Behind the hinged lid of a pool robot, the rear deck needs a cover that continues the lid's shape. Positions are ahead of the rear axle, and heights above ground. The lid ends 97 mm ahead, with its ridge 283 mm high; fingers must get under that edge. The deck is about 240 mm high there and falls slightly rearward. A pump outlet, 79 mm across and 268.5 mm high, stands below at 92 ahead. Its spout, 54 mm wide with its top at 268 mm, runs forward from there to the lid's jet duct. The lifting handle's two feet pass down to the deck, 105 mm each side, about 38 ahead. Seen from the front, an 8.5 mm cable rises 62 mm right of the middle, 38 ahead; its 27 mm plug must pass, and a split grip 41 mm across clamps it. Two 2.9 mm screws hold the grip to the deck through the cover, one 77 mm right and 46.5 ahead, the other 47 mm right and 29.5 ahead. The deck takes two 3.9 mm screws 85 mm each side, 110 ahead. The cover bears no lifting load, but sun, chlorine and hands. Build 20,000 a year.

The two deck screws lie ahead of the lid's edge, so the cover's front steps down into an apron that runs 31 mm under the lid. The screws sit there in wells, out of sight when the lid is shut.

For the fingers I sink a scoop 60 mm wide, which reaches 12 mm under the lid. Its floor is at 271.5 mm, about 12 mm below the ridge; at 1.6 mm thick it still clears the pump outlet by 1.4 mm. But the lid's own wall takes 2.5 mm, so a plain edge leaves only 8 to 9 mm under it, and fingertips need about 15 mm. The outlet keeps the floor from going lower, so I ask the lid's designer to arch the edge up by 7 mm over the scoop's whole width, and to carry the arch 12 mm forward, as far as the scoop reaches. That makes 15 to 16 mm, and the fingers depend on it. The cover suits the arch as it is, since the scoop is open upward.

The cable gets a round well with a 28 mm hole, which passes the plug. The well tapers, so pressing the split grip down draws its halves together on the cable. Two open notches let the handle's feet stand on the deck itself, and keep lifting loads out of the cover.

It is ASA, for the sun, with a 2.5 mm crown. All the wells open upward, so the injection mould needs no slides.

CAD program (CadQuery, mm):

```python
"""Top cover. y runs to the rear from the rear axle, so places ahead of it are negative; x runs to the right as seen from the front, and z up from the ground."""

import math
import cadquery as cq

WALL = 2.5
THIN = 2
DRAFT, FINE = 1, 0.6  # degrees: walls, and ribs and bores
GAP = 0.4
SIDES = (1, -1)
FAR = 600  # length of trimming cuts
MID = (3.9, 13, 3.1, 4.3, 8)
SMALL = (2.9, 9.5, 2.3, 3.2, 6)
SHELL_ROWS = [(105, 167, -404, 48), (175, 154, -375, 36), (245, 136, -341, 18), (300, 118, -312, 0)]
SHELL_WAIST, SHELL_FULL = -150, (3.8, 4.5)  # y of the widest line; fullness of front and rear
RIM_AT, RIM_Z, RIM_SLOPE = -338, 247, -0.028  # the plane that lid and top cover lie on
HOOD_ROWS = [(-365, 271, 33, 56, 252, 249), (-300, 278, 37, 65, 257, 250), (-235, 281, 39, 74, 259, 248), (-170, 284, 42, 78, 258, 246), (-115, 284, 45, 80, 257, 245),
             (-65, 279, 45, 80, 256, 243), (-25, 259, 42, 80, 249, 242), (5, 247, 40, 80, 244, 241), (40, 243, 40, 80, 241, 240)]
HOOD_HALF, HOOD_INSET, SEAM_Y = 140, 1, -97
SCOOP, SCOOP_Z = (30, SEAM_Y - 12), 271.5  # for the fingers that lift the lid, whose edge is to arch up by 7 over the scoop
COVER_SCREW, APRON, APRON_WALL, APRON_NOTCH = (85, -110), (98, -128), 106, [(52, -132), (34, -112)]
CABLE_AT = (62, -38)
CABLE_WELL, CABLE_HOLE, CLIP_Z, CLIP_SCREW_R, CLIP_TURNS = 41, 28, 241.5, 17, (-30, 150)  # the hole passes the cable's plug


def tan(degrees):
    return math.tan(math.radians(degrees))


def polar(r, degrees, at=(0, 0)):
    return at[0] + r * math.cos(math.radians(degrees)), at[1] + r * math.sin(math.radians(degrees))


def both(half):
    """A symmetric outline from its right half."""
    return [*half, *((-p[0], *p[1:]) for p in reversed(half) if p[0])]


def pairs(*points):
    return [(side * p[0], *p[1:]) for p in points for side in SIDES]


def span(u0, u1, v0, v1, r):
    return [(u0, v0, r), (u1, v0, r), (u1, v1, r), (u0, v1, r)]


def outline(points, plane, inset=0):
    """The wire of an outline (x, y, corner radius) on a plane, drawn in by inset."""
    flat = [cq.Vector(p[0], p[1]) for p in points]
    hand = math.copysign(1, sum(a.cross(b).z for a, b in zip(flat, flat[1:] + flat[:1])))
    place = plane.toWorldCoords
    corners = []
    for k, p in enumerate(flat):
        come, go = (p - flat[k - 1]).normalized(), (flat[(k + 1) % len(flat)] - p).normalized()
        bend = math.atan2(come.cross(go).z, come.dot(go))
        left = cq.Vector(-come.y - go.y, come.x + go.x).normalized()
        p = p + left * (hand * inset / math.cos(bend / 2))
        r = max(points[k][2] - inset * hand * math.copysign(1, bend), 0.4) if len(points[k]) > 2 and points[k][2] else 0
        reach = r * math.tan(abs(bend) / 2)
        corners.append((p - come * reach, p + left * math.copysign(r / math.cos(bend / 2) - r, bend), p + go * reach))
    edges = []
    for (start, middle, end), after in zip(corners, corners[1:] + corners[:1]):
        if (end - start).Length > 1e-6:
            edges.append(cq.Edge.makeThreePointArc(place(start), place(middle), place(end)))
        if (after[0] - end).Length > 1e-6:
            edges.append(cq.Edge.makeLine(place(end), place(after[0])))
    return cq.Wire.assembleEdges(edges)


def doubled(rows):
    """A table of sections with a further one between each two, on the curve through their neighbours."""
    ends = [[2 * a - b for a, b in zip(*rows[:2])], *rows, [2 * b - a for a, b in zip(*rows[-2:])]]
    between = [[(9 * (b + c) - a - d) / 16 for a, b, c, d in zip(*ends[k:k + 4])] for k in range(len(rows) - 1)]
    return [*(row for pair in zip(rows, between) for row in pair), rows[-1]]


def pad(points, a, b, draft=FINE, inset=0):
    """A prism from level a to b that narrows toward b by its draft."""
    start = outline(points, cq.Plane.named("XY", (0, 0, a)), inset)
    end = outline(points, cq.Plane.named("XY", (0, 0, b)), inset + (b - a) * tan(draft))
    return cq.Solid.makeLoft([start, end], True)


def boss(at, d, a, b, draft=FINE):
    """A round boss or core pin of diameter d at level a that narrows toward b."""
    return cq.Solid.makeCone(d / 2, d / 2 - (b - a) * tan(draft), b - a, cq.Vector(at[0], at[1], a))


def across(points, half=FAR):
    """A side view (y, z) carried through the whole width."""
    return cq.Workplane("YZ").polyline(points).close().extrude(half, both=True)


def rim(y):
    return RIM_Z + RIM_SLOPE * (y - RIM_AT)


def under_rim():
    return across([(-FAR, -FAR), (FAR, -FAR), (FAR, rim(FAR)), (-FAR, rim(-FAR))])


def shell_plan(z, half, front, rear, inset):
    points = []
    for k in range(40):
        turn = math.pi * (k / 20 + 0.5)
        ahead = math.sin(turn) < 0
        depth, full = (SHELL_WAIST - front - 1.1 * inset, SHELL_FULL[0]) if ahead else (rear - SHELL_WAIST - inset, SHELL_FULL[1])
        r = (abs(math.cos(turn)) ** full + abs(math.sin(turn)) ** full) ** (-1 / full)
        points.append(cq.Vector(r * math.cos(turn) * (half - inset), SHELL_WAIST + r * math.sin(turn) * depth, z))
    return cq.Wire.assembleEdges([cq.Edge.makeSpline(points, periodic=True, parameters=list(range(41)))])


def shell_body(inset=0):
    """The flowing side of shell and lid."""
    past = inset / 2
    rows = [(SHELL_ROWS[0][0] - past, *SHELL_ROWS[0][1:]), *SHELL_ROWS[1:-1], (SHELL_ROWS[-1][0] + past, *SHELL_ROWS[-1][1:])]
    return cq.Solid.makeLoft([shell_plan(*row, inset) for row in rows])


def hood_section(top, ridge, foot, foot_z, edge):
    return both([(HOOD_HALF + 40, 190), (HOOD_HALF + 40, edge - 40 * (foot_z - edge) / (HOOD_HALF - foot)), (foot, foot_z, 28), (ridge, top - 2, 14), (0, top, 300)])


def hood(inset=0):
    """The crown of lid and top cover, with the ridge over the jet duct."""
    sections = [outline(hood_section(*row), cq.Plane.named("XZ", (0, y, 0)), inset) for y, *row in doubled(HOOD_ROWS)]
    return cq.Workplane(obj=cq.Solid.makeLoft(sections))


def crown(inset=0):
    return hood(inset).intersect(shell_body(HOOD_INSET + inset))


def clip_screws():
    return [polar(CLIP_SCREW_R, turn, CABLE_AT) for turn in CLIP_TURNS]


def handle_foot(side):
    return [(side * x, y, r) for x, y, r in ((88, -50, 4), (112, -67, 4), (150, -73, 4), (150, -21, 4), (116, -18, 4), (88, -5, 4))]


def scoop(wall=0):
    """The finger scoop, grown by a wall."""
    return cq.Workplane(obj=pad(span(-SCOOP[0], SCOOP[0], SCOOP[1], 0, 6), SCOOP_Z - wall, 290, draft=-3, inset=-wall))


def cover_wells(wall=0):
    """The finger scoop, the cable's well and the notches for the handle's feet, each grown by a wall."""
    return cq.Workplane().newObject([
        scoop(wall).val(),
        boss(CABLE_AT, CABLE_WELL + 2 * wall, CLIP_Z - 4 * wall, 290, draft=-DRAFT),
        *(pad(handle_foot(side), 230, 290, draft=-FINE, inset=-wall) for side in SIDES),
    ])


def apron(inset=0):
    """The top cover's front, which steps down under the lid, with a well for each screw."""
    (half, front), rear = APRON, SEAM_Y + THIN + inset
    section = outline(hood_section(*HOOD_ROWS[4][1:]), cq.Plane.named("XZ", (0, front - 1, 0)), WALL + 1.4 + inset)
    body = cq.Workplane(obj=cq.Solid.extrudeLinear(section, [], cq.Vector(0, rear - front + 1, 0)))
    body = body.intersect(pad(span(-half, half, front, 0, 6), rim(0), 290, draft=3, inset=inset))
    for at in pairs(COVER_SCREW):
        body = body.cut(boss(at, 11 + 1.6 * inset, rim(at[1]) + WALL - 2 * inset, 290, draft=-DRAFT))
    return body


def apron_room():
    """The room under the apron, rounded where its roof meets the walls and the screw wells."""
    room = apron(THIN)
    roof = room.faces().filter(lambda f: f.normalAt().z > 0.5).edges().vals()
    walls = room.faces().filter(lambda f: abs(f.normalAt().z) < 0.1).edges().vals()
    edges = [e for e in roof
             if e.Center().z > rim(0) + 3 and e.Center().y < SEAM_Y and any(e.isSame(w) for w in walls)]
    return room.newObject(edges).fillet(THIN / 2)


def apron_notch():
    return pad(both(APRON_NOTCH), 230, 290, draft=-DRAFT)


def make_top_cover():
    step = lambda y: [(y - 14 * tan(DRAFT), rim(y) - 3), (y, rim(y) + 11), (y, 290)]  # the wall between crown and apron leans forward at its foot
    wall = hood(1).intersect(across([*step(SEAM_Y), *reversed(step(SEAM_Y + THIN))], APRON_WALL))
    front = apron().union(wall).cut(apron_room()).cut(apron_notch())

    ahead = cq.Workplane("XZ", origin=(0, SEAM_Y, 0)).rect(2 * FAR, 2 * FAR).extrude(FAR)
    holes = (
        cq.Workplane("XY", origin=(0, 0, 230))
        .pushPoints(pairs(COVER_SCREW)).circle(MID[3] / 2).extrude(18)
        .pushPoints(clip_screws()).circle(SMALL[3] / 2).extrude(18)
        .pushPoints([CABLE_AT]).circle(CABLE_HOLE / 2).extrude(18)
    )
    return (
        crown()
        .cut(crown(WALL).cut(cover_wells(1.6)))
        .cut(ahead)
        .union(scoop(1.6).intersect(hood(WALL + GAP)))  # the scoop reaches under the lid
        .union(front)
        .cut(under_rim())
        .cut(cover_wells())
        .cut(holes)
    )


result = make_top_cover()
```
